A quadcopter's body is two plates 32 mm apart, and this is the upper one. The battery and load are strapped on it. Origin: the middle of the four rotors, nose toward -y.

Requirements:
- It lies on four clamps, 56 x 46 mm, at (±45.2, ±65.7), turned 42.5° from the cross axis, with M3 screws on a 46 x 36 mm rectangle.
- An 8 mm locating pin stands up from each clamp at (±58.9, ±78.2).
- Two more M3 screws lie sunk in each clamp, midway along its long sides. A 2.5 mm hex key must reach them with the plate on.
- M3 standoffs at (±17, -143), (±20, 120), (±18, 199).
- A 19 mm camera with an 18 mm lens hood pivots at y = -123, 14 mm below the plate's underside, and tilts up 45°.
- One 30 mm strap crosses the middle.
- A hard landing puts 2.9 kN into it along an arm.
- Low mass and cost.

The landing force wants a stiff sheet and the cost rules out carbon laminate, so this is 3 mm aluminium 7075-T6, routed and anodised.

When the camera tilts up, its lens hood rises through the plate's level. The nose is therefore a fork with a notch 22 mm wide, open to the front. Two slots of 34 x 3 mm, 59 mm apart, take the strap.

The pin holes are 8.3 mm. That leaves 0.3 mm of play, so four pins on four separate clamps still enter. Over the sunk screws, 3.4 mm holes let the hex key through.

Pockets 1.8 mm deep lighten the plate. They open downward, so they hold no rain and leave the top smooth. At the 84 mm waist, after the pockets and the strap slots, 151 mm2 remains. The arm's line crosses the waist at a slant, 26.5 mm off its middle, so the 2.9 kN both presses and bends it. Its part along the body is 2.9 kN x sin 42.5° = 1.96 kN. That makes 1.96 kN / 151 mm2 = 13 MPa, and in bending 1.96 kN x 26.5 mm / 2710 mm3 = 19 MPa: 32 MPa at the edge, where 7075-T6 yields near 500 MPa.

CAD program (build123d, mm):

```python
"""Top plate."""

from math import cos, radians, sin, tan
from build123d import *

MOTOR_XY = 290
ARM_ANGLE = 42.5
CORNERS = {"front left": (-1, -1), "front right": (1, -1), "rear right": (1, 1), "rear left": (-1, 1)}
PLATE = 3
CLEAR = {2: 2.4, 2.5: 2.9, 3: 3.4, 4: 4.5, 5: 5.5}
ROOT_X = -332
ROOT_L = 56
ROOT_W = 46
ROOT_R = 5
ROOT_PITCH = (ROOT_L - 2 * ROOT_R, ROOT_W - 2 * ROOT_R)
ROOT_FACE = ROOT_X + ROOT_L / 2
PIN_X = 18.5
PIN_HEAD = 8
PIN_PLAY = 0.3
WAIST, WAIST_R = 42, 18
NOSE_Y, NOSE_W, NOSE_R, NOTCH_Y, NOTCH_W = -149, 46, 12, -124, 22
TAIL_Y, TAIL_W, TAIL_END_W, TAIL_ROOT_Y, TAIL_TAPER_Y, VEE_Y = 204.5, 65, 47, 106, (172, 189), 190
STRAP_NOTCH_Y, STRAP_NOTCH_DEPTH = (130, 153), 2
NOSE_POST, MID_POST, TAIL_POST = (17, -143), (20, 120), (18, 199)
NOSE_SLOT = (3.5, -110, 17, 2.5)  # x, y, length, width
TIE_HOLES, TAIL_HOLE, SMALL_HOLE = ((32.5, -92.5), (18, -98)), (21, 160), 3
LID_HOLES = 41
STRAP_SLOT = (29.5, 34, 3)
FLOOR, POCKET_R, SPINE = 1.2, 5, 2  # pockets lighten both plates from below, clear of the rims and screw seats: floor, corner radius, half the middle rib
WAIST_POCKET = ((25, 44), (11, 59))  # the corners of a quarter
DECK_POCKETS = (((3, -65), (24, -84), (24, -93)), ((3, 65), (18, 79), (18, 114)))
DECK_TAIL_POCKET = ((SPINE, 126), (26, 126), (26, 170), (18, 185), (SPINE, 185))
DECK_CLAMP_POCKET = (-24, 11, 26)
SIDES = (-1, 1)


def on_arm(x, y, corner=(1, 1)):
    c, s = cos(radians(ARM_ANGLE)), sin(radians(ARM_ANGLE))
    return corner[0] * (MOTOR_XY + x * c - y * s), corner[1] * (MOTOR_XY + x * s + y * c)


def on_arms(*places):
    return [on_arm(x, y, corner) for corner in CORNERS.values() for x, y in places]


def both(*places):
    return [(side * x, y) for x, y in places for side in SIDES]


def square(pitch, y=0):
    return [(i * pitch / 2, y + j * pitch / 2) for i in SIDES for j in SIDES]


OUTER_SCREWS = on_arms(*[(ROOT_X + ROOT_PITCH[0] / 2, side * ROOT_PITCH[1] / 2) for side in SIDES])
INNER_SCREWS = on_arms(*[(ROOT_X - ROOT_PITCH[0] / 2, side * ROOT_PITCH[1] / 2) for side in SIDES])
PINCH_SCREWS = on_arms(*[(ROOT_X, side * ROOT_PITCH[1] / 2) for side in SIDES])
PINS = on_arms((ROOT_X + PIN_X, 0))
POSTS = both(NOSE_POST, MID_POST, TAIL_POST)
WAIST_Y = on_arm((WAIST - on_arm(0, -ROOT_W / 2)[0]) / cos(radians(ARM_ANGLE)), -ROOT_W / 2)[1]


def outline(corners):
    """A polygon of (x, y) or (x, y, corner radius)."""
    with BuildSketch() as sketch:
        with BuildLine():
            Polyline(*[c[:2] for c in corners], close=True)
        make_face()
        for x, y, r in (c for c in corners if len(c) > 2):
            fillet(sketch.vertices().sort_by_distance((x, y, 0))[0], r)
    return sketch.sketch


def mirrored(half):
    return [*half, *[(-c[0], *c[1:]) for c in reversed(half) if c[0]]]


def body_outline(nose, tail):
    shoulder = on_arm(ROOT_FACE, ROOT_PITCH[1] / 2 + ROOT_R * tan(radians(90 - ARM_ANGLE) / 2), (1, -1))
    a, b = STRAP_NOTCH_Y
    wide, narrow, ramp = TAIL_W / 2, TAIL_W / 2 - STRAP_NOTCH_DEPTH, 2 * STRAP_NOTCH_DEPTH
    return outline(mirrored([
        *nose, (NOSE_W / 2, NOSE_Y, 5.5), (NOSE_W / 2, shoulder[1], NOSE_R), (*shoulder, ROOT_R),
        (*on_arm(ROOT_FACE, -ROOT_W / 2, (1, -1)), ROOT_R), (WAIST, -WAIST_Y, WAIST_R), (WAIST, WAIST_Y, WAIST_R),
        (*on_arm(ROOT_FACE, -ROOT_W / 2), ROOT_R), (shoulder[0], -shoulder[1], ROOT_R), (wide, TAIL_ROOT_Y, 8),
        (wide, a, 4), (narrow, a + ramp, 4), (narrow, b - ramp, 4), (wide, b, 4), (wide, TAIL_TAPER_Y[0], 8),
        (TAIL_END_W / 2, TAIL_TAPER_Y[1], 10), (TAIL_END_W / 2, TAIL_Y, 5), *tail]))


def plate_pockets(at_clamps, middle, *paired):
    """A plate's pockets: one at each clamp, some across the middle line, and pairs beside the middle rib."""
    x0, x1, w = at_clamps
    clamp = [(ROOT_X + x, y) for x, y in ((x0, -w / 2), (x1, -w / 2), (x1, w / 2), (x0, w / 2))]
    quarter = [*WAIST_POCKET, (SPINE, WAIST_POCKET[-1][1])]
    waist = quarter + [(x, -y) for x, y in reversed(quarter)]
    pockets = [[on_arm(x, y, corner) for x, y in clamp] for corner in CORNERS.values()]
    pockets += [mirrored(half) for half in middle]
    pockets += [[(side * x, y) for x, y in corners] for corners in (waist, *paired) for side in SIDES]
    return [outline([(x, y, POCKET_R) for x, y in corners]).face() for corners in pockets]


fork = [(NOTCH_W / 2, NOTCH_Y, 3), (NOTCH_W / 2, NOSE_Y, 5.5)]
vee = [(TAIL_Y - VEE_Y, TAIL_Y, 4), (0, VEE_Y, 3)]
with BuildPart() as plate:
    extrude(body_outline(fork, vee), PLATE, dir=(0, 0, 1))
    extrude(plate_pockets(DECK_CLAMP_POCKET, DECK_POCKETS, DECK_TAIL_POCKET), PLATE - FLOOR, dir=(0, 0, 1), mode=Mode.SUBTRACT)
    with BuildSketch():
        with Locations(*both(NOSE_SLOT[:2])):
            SlotOverall(*NOSE_SLOT[2:], rotation=90)
        with Locations(*both((STRAP_SLOT[0], 0))):
            SlotOverall(*STRAP_SLOT[1:], rotation=90)
    extrude(amount=PLATE, mode=Mode.SUBTRACT)
    for d, places in ((CLEAR[3], OUTER_SCREWS + INNER_SCREWS + PINCH_SCREWS + POSTS), (PIN_HEAD + PIN_PLAY, PINS), (SMALL_HOLE, both(*TIE_HOLES, TAIL_HOLE) + square(LID_HOLES))):
        with Locations(*places):
            Hole(d / 2)

result = plate.part
```
